An aluminium clamp jaw rests on the user's wooden table and would mark it. Design the cover that goes between them.

Measure forward from the face of the column that carries the jaw. The jaw is 7 mm thick at its centre line, and both faces slope 1 degree toward the sides. In plan its nose is at 43.5 mm. The sides run back to corners 33.5 mm forward and 38 mm out, rounded to 5 mm, then narrow to 12.3 mm each side at the column. The column is 25 mm wide, with a 3 mm blend under the jaw.

Clamping is 1,200 N, with some rocking. The cover goes on by hand and must stay on when the clamp is open. We need 20,000 a year.

To spare the wood and grip it, the cover is moulded in soft TPE. The jaw bears on about 1,950 mm2 of its floor, so 1,200 N gives an average of 0.6 MPa.

Its floor is 1.5 mm under the centre line and grows thicker toward the sides, where the jaw thins. The underside is therefore flat and the jaw's full width bears on the table. A thin floor also gives less when the clamp rocks.

A 2.5 mm wall follows the jaw's outline. Along the two edges that narrow toward the column the wall keeps the cover from sliding off forward. Small lips there reach about 0.7 mm over the jaw's top and stop it dropping off. They are short enough to stretch over the jaw, and to strip off the mould's core.

The back is open for the column, and the floor is cut away round the 3 mm blend.

The model, in OpenSCAD:

```openscad
/*
Jaw cover.

x runs backward, with the column's face at x = 90; z = 0 lies 85.5 mm above the jaw's top at its centre line.
*/

$fn = 96;

DRAFT = 1.5;
COLUMN_X = 90;
COLUMN_BACK_X = 101;
COLUMN_W = 25;
JAW_Z = -85.5;
JAW_T = 7;
JAW_NOSE_X = 46.5;
JAW_TIP_X = 56.5;
JAW_HALF = 38;
JAW_R = 5;
JAW_ROOT_R = 3; // blend under the jaw
COVER_T = 2.5;
COVER_FLOOR = 1.5;
COVER_LIP = 1.2;
COVER_LIP_T = 1;
COVER_R = 1; // rounding around the bottom

function taper(length, degrees = DRAFT) = length * tan(degrees);
function unit(v) = v / norm(v);

// corners of the jaw's plan, on the +y side
nose = [JAW_NOSE_X, 0];
tip = [JAW_TIP_X, JAW_HALF];
root = [COLUMN_X + 1, COLUMN_W / 2 - 1];

// centre of the tip's rounding
to_nose = unit(nose - tip);
to_root = unit(root - tip);
tip_centre = tip + JAW_R * (to_nose + to_root) / abs(cross(to_nose, to_root));

module jaw_plan() {
    hull() {
        polygon([nose, [root.x, -root.y], root]);
        for (side = [-1, 1])
            translate([tip_centre.x, side * tip_centre.y])
                circle(r = JAW_R);
    }
}

// The upper jaw thins toward its tips, for draft.
module jaw_plate() {
    top = JAW_Z - taper(JAW_HALF, 1);
    under = JAW_Z - JAW_T + taper(JAW_HALF, 1);
    intersection() {
        rotate([90, 0, 90])
            linear_extrude(COLUMN_BACK_X)
                polygon([
                    [0, JAW_Z], [-JAW_HALF, top], [-JAW_HALF, under],
                    [0, JAW_Z - JAW_T], [JAW_HALF, under], [JAW_HALF, top]
                ]);
        translate([0, 0, JAW_Z - 2 * JAW_T])
            linear_extrude(4 * JAW_T)
                jaw_plan();
    }
}

// Section from x = 0 to a drafted wall that starts at x = r, rounded at its foot.
module wall_profile(r, height) {
    steps = 24;
    arc_x = r + taper(COVER_R) - COVER_R / cos(DRAFT);
    polygon(concat(
        [[0, 0]],
        [for (i = [0:steps])
            let (a = i * (90 - DRAFT) / steps)
            [arc_x + COVER_R * sin(a), COVER_R * (1 - cos(a))]],
        [[r + taper(height), height], [0, height]]
    ));
}

module cover_outside() {
    bottom = JAW_Z - JAW_T - COVER_FLOOR;
    height = COVER_FLOOR + JAW_T + COVER_LIP_T;
    back = COLUMN_X - 1;
    wall = COVER_T - taper(COVER_FLOOR);
    translate([0, 0, bottom])
        intersection() {
            hull() {
                translate(nose)
                    rotate_extrude()
                        wall_profile(wall, height);
                for (side = [-1, 1]) {
                    translate([tip_centre.x, side * tip_centre.y, 0])
                        rotate_extrude()
                            wall_profile(JAW_R + wall, height);
                    translate([root.x, side * root.y, 0])
                        rotate_extrude()
                            wall_profile(wall, height);
                }
            }
            rotate([90, 0, 0])
                linear_extrude(4 * JAW_HALF, center = true)
                    wall_profile(back - taper(COVER_FLOOR), height);
        }
}

// lips stay along the two rear edges
module lip_opening() {
    lip_z = JAW_Z - JAW_T / 2;
    translate([0, 0, lip_z])
        linear_extrude(JAW_T)
            intersection() {
                jaw_plan();
                translate([-COVER_LIP, 0])
                    jaw_plan();
            }
}

// open toward the column
module column_side() {
    translate([COLUMN_X, 0, JAW_Z]) {
        cube([10, COLUMN_W + 2, JAW_T], center = true);
        cube([2 * JAW_ROOT_R + 1, COLUMN_W + 1, 3 * JAW_T], center = true);
    }
}

difference() {
    cover_outside();
    jaw_plate();
    lip_opening();
    column_side();
}
```
